- Job: carry a small magnet from the floating shell of a robotic mower down to a fixed Hall sensor, which reads how far a bump has shifted the shell.
- Datum: top face of the shell's front rubber mount, on the axis of its M6 stud. The mount's plate is 27 mm across flats. A 12 mm post screws down on the stud and clamps whatever lies under it.
- Magnet: a disc 15 × 5 mm, about 7 g. Its upper face belongs 67 mm below the datum, its centre 70 mm forward.
- In the way: a fixed dome. Its front wall stands 26 mm forward of the stud, its top 43 mm below the datum. It rises from a flat cover, whose top lies 77 mm below the datum, 5 mm under the magnet; the Hall sensor is beneath that cover.
- Motion: the arm travels with the shell, 20 mm back and 5 mm forward.
- Rain and wet grass get in here. The magnet's field must not be drawn aside.
- 2,000 a year.

The arm has to step over the dome and come down in front of it, and stay clear when the shell moves back. A flat strip with two bends does this. Its leg drops 54 mm ahead of the stud, so after 20 mm of travel it is still 54 − 26 − 20 = 8 mm from the dome.

I choose stainless 304, because it does not rust and hardly affects the magnet. It is laser-cut from 1.5 mm sheet and bent at the knee and at the foot, with 1.5 mm inside radii. No special tool is needed.

The strip is 22 mm wide, which leaves 3.5 mm on each side of the magnet. The foot ends 80 mm forward, 2.5 mm past the magnet's edge, and gives it a flat face to be glued under. A 6.6 mm hole takes the stud. The outer corners are rounded to 4 mm.

The model, in FreeCAD:

```python
"""Magnet arm. Clamped under the front post, it moves its magnet over the Hall sensor that lies under the cover."""

import FreeCAD as App
import Part
from FreeCAD import Vector

WALL = 3
CLEAR = {3: 3.4, 4: 4.5, 5: 5.5, 6: 6.6, 8: 9}
BUTTON_Z = 272
ISOLATOR_T = 1
STUD_M = 6
BUFFER_H = 40
MOUNT_POST_H = 18
TERMINAL_T = 0.8
ARM_T, ARM_R, ARM_W, ARM_KNEE, ARM_END = 1.5, 1.5, 22, 54, 80  # carries the bump sensor's magnet
BUMP_MAGNET_H = 5
BUMP_MAGNET_GAP = 5
MOUNT_STACK = WALL + MOUNT_POST_H + TERMINAL_T + BUFFER_H
FRONT_TOWER_Z = BUTTON_Z - MOUNT_STACK - TERMINAL_T - ISOLATOR_T - ARM_T
RIM_Z = 165
GASKET_GAP = 2
COVER_Z = RIM_Z + GASKET_GAP
PAD_CORNER_R = 4


def edges_at(shape, points):
    centres = [Vector(x, 0, z) for x, z in points]
    return [e for e in shape.Edges if any((e.CenterOfMass - c).Length < 0.001 for c in centres)]


ARM_DROP = FRONT_TOWER_Z + BUFFER_H - (COVER_Z + WALL + BUMP_MAGNET_GAP + BUMP_MAGNET_H)

knee, top, foot = -ARM_KNEE - ARM_T / 2, ARM_T / 2, ARM_T / 2 - ARM_DROP
half = ARM_T / 2
inner = [(knee + half, top - half), (knee - half, foot + half)]
outer = [(knee - half, top + half), (knee + half, foot - half)]
profile = [
    (ARM_W / 2, top + half),
    outer[0],
    inner[1],
    (-ARM_END, foot + half),
    (-ARM_END, foot - half),
    outer[1],
    inner[0],
    (ARM_W / 2, top - half),
]
points = [Vector(x, -ARM_W / 2, z) for x, z in profile]
arm = Part.Face(Part.makePolygon(points + points[:1])).extrude(Vector(0, ARM_W, 0))
arm = arm.makeFillet(ARM_R, edges_at(arm, inner))
arm = arm.makeFillet(ARM_R + ARM_T, edges_at(arm, outer))

ends = [
    e
    for e in arm.Edges
    if abs(e.Length - ARM_T) < 0.001
    and min(abs(e.CenterOfMass.x + ARM_END), abs(e.CenterOfMass.x - ARM_W / 2)) < 0.001
]
arm = arm.makeFillet(PAD_CORNER_R, ends)
arm = arm.cut(Part.makeCylinder(CLEAR[STUD_M] / 2, ARM_T))

result = arm
Part.show(result)
```
